A solar tracker's head turns on a single row of large balls, and this part keeps each ball from rubbing on the next.

- Twenty balls of 30 mm run on a 210 mm circle, with one spacer in every gap.
- The grooves' floors lie 15.2 mm inside and outside that circle. The spacer must not drag on them.
- Balls and spacers go in one by one through a 31 mm radial hole in the inner ring. The last ball must still find room, so the full row needs some millimetres of slack.
- It feels only the light push of the balls, at 0.23 degrees a second, in grease.
- It is shut in for the tracker's life, outdoors, in frost and summer heat.
- 300 trackers a year take 6000.

With 6000 a year and hardly any load, a moulded PA6 ring is enough, and it slides on steel without scoring it.

The ring is 27 mm outside, 12 mm in the bore and 5 mm long. Each ball dips 1.27 mm into the bore, which centres a seated ring and keeps it off the grooves. The balls stay 5 - 2 x 1.27 = 2.5 mm apart.

Neighbouring balls have 32.85 mm between centres, and the seated row needs 32.45. Twenty gaps thus leave 20 x 0.4 = 8 mm of slack for getting the last ball in. At 5.5 mm long the row would not close.

That slack can gather in one gap. The balls there stand 2.5 + 8 = 10.5 mm apart, so the ring between them lies loose and does drag on the groove until they close on it again. There the brief's need is missed. The ring weighs under 3 g and slides in grease, so the rubbing is light; a longer ring would hold better, but would take the room from the last ball.

So the last gap must change. It gets no PA6 ring; once all the balls are in, the slack is gathered there, at the filling hole, and a soft NBR ring is pressed in, 24 mm outside, 12 mm in the bore and 14 mm long. Seated, it would take 14 - 2 x 1.27 = 11.5 mm where there are 10.5, so it stays squeezed by 1 mm and holds the other nineteen on their balls. The chord of that wide gap runs 2 mm inside the balls' circle, and the rubber clears the inner groove by 15.2 - 2 - 12 = 1.2 mm.

A spacer lies on the chord between two balls, 1.3 mm inside their circle. At 27 mm it clears the inner groove by about 0.4 mm; at 28 it would rub.

Outside and bore taper by 0.05 mm from the middle to each end, so both halves of the mould release it.

CAD program (CadQuery, mm):

```python
"""Ball spacer. A ring that seats on a ball at each end, drafted from its middle."""

import cadquery as cq

BALL_D = 30
SPACER_D, SPACER_BORE, SPACER_L = BALL_D - 3, 12, 5  # they leave the whole row 8 of slack

r, bore_r, half, draft = SPACER_D / 2, SPACER_BORE / 2, SPACER_L / 2, 0.05

# The (r, z) outline, revolved about the ring's axis.
result = (
    cq.Workplane("XZ")
    .polyline(
        [
            (bore_r + draft, -half),
            (r - draft, -half),
            (r, 0),
            (r - draft, half),
            (bore_r + draft, half),
            (bore_r, 0),
        ]
    )
    .close()
    .revolve(360, (0, 0, 0), (0, 1, 0))
)
```
